A robot's flat foot plate goes into an ordinary running shoe, and nothing fills the heel. Design the piece that does, so the shoe can't slop or fold there.

Datum: the ankle's centre, x forward, z up. The insole is at z = −34. The shoe's inside ends at x = −109; its greatest half-width is 9 there, 23 at x = −103, 33 at −87 and 38 at −53, with well-rounded sections. The plate lies from z = −34 to −28. Its rear edge is an arc of radius 30 about x = −66, and it has a hole of 8 at x = −87. A post on the plate begins at x = −73.5 and needs free space round it.

The plate takes the running load; this piece only feels the shoe's pull and the knocks at the heel. Damp and sweat get in. 120 a year, the same for both feet.

The outside has to follow the shoe's inner curves, while the underside has to fit round a flat plate. Powder printing in PA12 gives both without a mould, and nylon stands the damp.

The body is a slice of the shoe's inner form from the back of the heel to x = −79, which leaves 5.5 mm to the post. It rises from the insole to z = −4.

A recess with 0.3 mm of play round the plate's edge lets the filler reach down behind the plate and lie on top of it. The plate therefore still stands directly on the insole.

A 7.6 mm peg drops 4 mm into the 8 mm hole and places the piece while its glue sets. It stays 2 mm above the plate's underside, so it can't press on the insole. The shape is symmetrical and serves either foot.

The part in FreeCAD (millimetres):

```python
"""Heel filler."""

import math
import FreeCAD as App
import Part
from FreeCAD import Vector

FOOT_Z, FOOT_PLATE = -28, 6
FOOT_OUTLINE = [(-66, 0, 30), (82, 0, 32)]
HEEL_PEG = -87
HEEL_END = -79
SHOE_WALL = 3
UPPER_ROWS = [(-112, 12, -42, 0), (-106, 26, -48, 26), (-90, 36, -52, 44), (-55, 41, -54, 42), (0, 41, -55, 38), (45, 45, -55, 20), (90, 48, -52, -2),
              (130, 42, -47, -9), (155, 28, -41, -12), (168, 10, -34, -22)]


def polar(radius, angle):
    return radius * math.cos(math.radians(angle)), radius * math.sin(math.radians(angle))


def oval(x, half_a, half_b, fullness=2.0, z=0):
    """A smooth closed section: an ellipse at fullness 2, nearly square at 6."""
    points = []
    for angle in range(-90, 270, 15):
        u, v = polar(1, angle)
        s = (abs(u) ** fullness + abs(v) ** fullness) ** (1 / fullness)
        points.append(Vector(x, half_a * u / s, z + half_b * v / s))
    curve = Part.BSplineCurve()
    curve.interpolate(Points=points, PeriodicFlag=True, Parameters=[float(k) for k in range(len(points) + 1)])
    return Part.Wire([curve.toShape()])


def lengthwise(rows, fullness):
    """Sections along x from rows of x, half width, bottom and top."""
    return [oval(x, half, (top - bottom) / 2, fullness, (top + bottom) / 2) for x, half, bottom, top in rows]


INSOLE = FOOT_Z - FOOT_PLATE


def shoe_form(inset):
    """The upper's outside, or what lies so far inside it."""
    first, last = UPPER_ROWS[0][0], UPPER_ROWS[-1][0]
    rows = [(x + inset * (first + last - 2 * x) / (last - first), half - inset, low + inset, top - inset) for x, half, low, top in UPPER_ROWS]
    return Part.makeLoft(lengthwise(rows, 3), True, False, False, 8)


last = shoe_form(SHOE_WALL)
side = Part.makeBox(HEEL_END + 120, 120, -4 - INSOLE, Vector(-120, -60, INSOLE))
filler = last.common(side)

# Only the round back end of the foot plate reaches into the filler
x, y, r = FOOT_OUTLINE[0]
filler = filler.cut(Part.makeCylinder(r + 0.3, FOOT_PLATE, Vector(x, y, INSOLE)))

peg = Part.makeCylinder(7.6 / 2, 5, Vector(HEEL_PEG, 0, FOOT_Z - 4))
result = filler.fuse(peg).removeSplitter()
Part.show(result)
```
